A palletizing robot turns on a hollow reducer, and its cables rise through the middle. We need a fixed guard between the cables and the reducer's grease.

Heights are from the pedestal's top face. The pedestal has a bore of 100 mm from 9 to 40 mm below that face, ending on a shoulder with a 91 mm opening. The reducer surrounds the guard with a bore of 110 mm: its carrier stands still on the pedestal, and above that its hollow input turns with the gear. A lip seal for a 100 mm shaft sits in the turning table, from 221 to 233 mm above the face, and runs on the guard at up to 85 degrees/s. The cable bundle is about 40 mm thick and twists as the robot swings.

No load but the seal's drag. Grease outside, moving cables inside. 200 a year.

The seal and the pedestal both ask for 100 mm outside, and the cables want all the bore they can get. A 5 mm wall leaves 90 mm inside, just under the shoulder's opening, so no ledge catches the bundle. Outside, 5 mm stays clear to the reducer's fixed carrier and its turning input.

It is turned from S355 tube. The seal runs at only 0.07 m/s (100 mm at 14 rpm), so a smooth turned surface will do without hardening.

The lowest 31 mm is 100.1 mm across and presses into the pedestal, which holds the tube and closes the grease room below. A short taper leads from there to the plain 100 mm. The tube is 285 mm long and ends 12 mm above the seal, so that grease creeping past the lip doesn't run straight onto the cables. Three edges have a 1 mm chamfer: the lower outside one for the press fit, both inside ones for the cable sheaths. The top outside chamfer is 2.75 mm deep and 5 mm long, for the seal's lip. A 100 mm seal wants the end about 5.5 mm smaller than the shaft; a 1 mm chamfer would make it only 2 mm smaller, and the lip could fold as it is pushed on. The long chamfer still leaves 1.25 mm of flat end and stops 7 mm above the seal.

CAD program (build123d, mm):

```python
"""Waist tube. z runs up from the pedestal's foot, so the pedestal's top face, the brief's datum, lies at z = 475."""

import math
from collections import namedtuple
from build123d import *

LEAD_IN = 1
PRESS = 0.1
PITCH = {3: 0.5, 4: 0.7, 5: 0.8, 6: 1, 8: 1.25, 10: 1.5, 12: 1.75, 16: 2, 20: 2.5, 24: 3}
PEDESTAL_TOP, TABLE_TOP = 475, 700
J1_TUBE = 100  # the cable tube
LIP_DEEP, LIP_LONG = 2.75, 5  # the top outside chamfer, over which the seal's lip is pushed on
ADD = Mode.ADD
CUT = Mode.SUBTRACT
O = (0, 0)


def polar(r, angle, at=O):
    return at[0] + r * math.cos(math.radians(angle)), at[1] + r * math.sin(math.radians(angle))


def bearing_to(a, b):
    return math.degrees(math.atan2(b[1] - a[1], b[0] - a[0]))


Round = namedtuple("Round", "x y r")  # an outline wraps it; hollow where r is negative


def heading(a, b):
    """The direction of the straight that runs from one Round to the next."""
    return bearing_to(a, b) - math.degrees(math.asin(round((b.r - a.r) / math.dist(a[:2], b[:2]), 12)))


def outline(corners, inset=0):
    """A face, anticlockwise through corners (x, y, fillet) and Rounds, drawn in by inset."""
    pegs = [c if isinstance(c, Round) else Round(c[0], c[1], 0) for c in corners]
    ways = [heading(a, b) for a, b in zip(pegs, pegs[1:] + pegs[:1])]
    arcs = []
    for k, corner in enumerate(corners):
        come, r = ways[k - 1], corner[2]
        if isinstance(corner, Round):
            turn, centre = (ways[k] - come) % 360 - 360 * (r < 0), corner[:2]
        else:
            turn = (ways[k] - come + 180) % 360 - 180
            r = math.copysign(r, turn)
            centre = polar(r / math.cos(math.radians(turn / 2)), come + turn / 2 + 90, corner)
        arcs.append([polar(r - inset, come - 90 + turn * part, centre) for part in (0, 0.5, 1)])
    edges = []
    for arc, following in zip(arcs, arcs[1:] + arcs[:1]):
        if math.dist(arc[0], arc[1]) > 1e-6:
            edges.append(Edge.make_three_point_arc(*arc))
        if math.dist(arc[2], following[0]) > 1e-6:
            edges.append(Edge.make_line(arc[2], following[0]))
    return Face(Wire(edges))


def spun(profile):
    """A solid of revolution about z through (diameter, z)."""
    return Solid.revolve(Face(Wire.make_polygon([(d / 2, 0, z) for d, z in profile])), 360, Axis.Z)


def turned(profile, points=(O,), mode=ADD, plane=Plane.XY):
    add([plane * Pos(*p) * spun(profile) for p in points], mode=mode)


def drum(d, z0, z1, points=(O,), mode=ADD, plane=Plane.XY, bore=0):
    turned([(bore, z0), (d, z0), (d, z1), (bore, z1)], points, mode, plane)


def stepped(z, steps, bore=False, ease=0.5):
    """The (diameter, z) line of a shaft or bore that rises from z by steps (diameter, top), each lip chamfered."""
    line, way = [], -1 if bore else 1
    for k, (d, top) in enumerate(steps):
        low = d and (k == 0 or way * (d - steps[k - 1][0]) > 2 * ease)
        high = d and (k == len(steps) - 1 or way * (d - steps[k + 1][0]) > 2 * ease)
        ramp = 3 * (k > 0 and abs(d - steps[k - 1][0]) < 0.5)
        line += [(d - way * 2 * ease, z), (d, z + ease)] if low else [(d, z + ramp)]
        line += [(d, top - ease), (d - way * 2 * ease, top)] if high else [(d, top)]
        z = top
    return line


Turning = namedtuple("Turning", "outside inside reliefs")


def turning(z, outside, inside=None, ease=0.5, reliefs=()):
    return Turning(stepped(z, outside, ease=ease), stepped(z, inside or [(0, outside[-1][1])], True, ease), reliefs)


def lathe(shape):
    turned(shape.outside + shape.inside[::-1])
    for d, z0, z1 in shape.reliefs:
        drum(2 * d, z0, z1, mode=CUT, bore=d)


def drill_depth(cut):
    return cut.depth + (3 * PITCH[cut.d] if cut.kind == "tap" else 0.5 * (cut.kind == "ream"))


def machine(cuts):
    chips = []
    for cut in cuts:
        d, deep, inner = cut.d, cut.depth, cut.inner
        if cut.kind == "brim":
            top, foot, beyond = (Pos(0, 0, cut.level - down) * outline(cut.points, inner + inset) for down, inset in ((0, deep), (2 * deep, -deep), (2 * deep, -2 * deep)))
            chips.append(Solid.extrude(beyond, (0, 0, 2 * deep)) - Solid.make_loft([foot.outer_wire(), top.outer_wire()], True))
            continue
        if cut.kind in ("tap", "ream"):
            section = [(0, 0), (d, 0), (d, deep), (inner, deep), (inner, drill_depth(cut)), (0, drill_depth(cut) + 0.3 * inner)]
        elif cut.kind == "drill":
            section = [(0, 0), (d, 0), (d, deep), (0, deep + 0.3 * d)]
        elif cut.kind == "seat":
            section = [(0, 0), (d + 2 * LEAD_IN, 0), (d, LEAD_IN), (d, deep), (0, deep)]
        elif cut.kind == "rim":
            section = [(d - 2 * deep, 0), (d + 2 * deep, 0), (d + 2 * deep, 2 * deep)]
        elif cut.kind == "lip":
            section = [(d - 2 * deep, 0), (d + 2 * deep, 0), (d - 2 * deep, 2 * deep)]
        else:
            inner *= cut.kind != "pocket"
            section = [(inner, 0), (d, 0), (d, deep), (inner, deep)]
        chips += [mouth * spun([(across, -down) for across, down in section]) for mouth in mouths(cut)]
    if chips:
        add(chips, mode=CUT)


def mouths(cut):
    """The place of each hole, with z pointing out of it."""
    return [cut.plane.location * Pos(x, y, cut.level) * Rot(90 - 90 * cut.side, 0, 0) for x, y in cut.points]


J1_CABLE_TUBE = turning(PEDESTAL_TOP - 40, [(J1_TUBE + PRESS, PEDESTAL_TOP - 9), (J1_TUBE, TABLE_TOP + 20)], [(90, TABLE_TOP + 20)], 1)
J1_CABLE_TUBE.outside[-2:] = [(J1_TUBE, TABLE_TOP + 20 - LIP_LONG), (J1_TUBE - 2 * LIP_DEEP, TABLE_TOP + 20)]
shape = J1_CABLE_TUBE
cuts = ()

with BuildPart() as p:
    lathe(shape)
    machine(cuts)

result = p.part
```
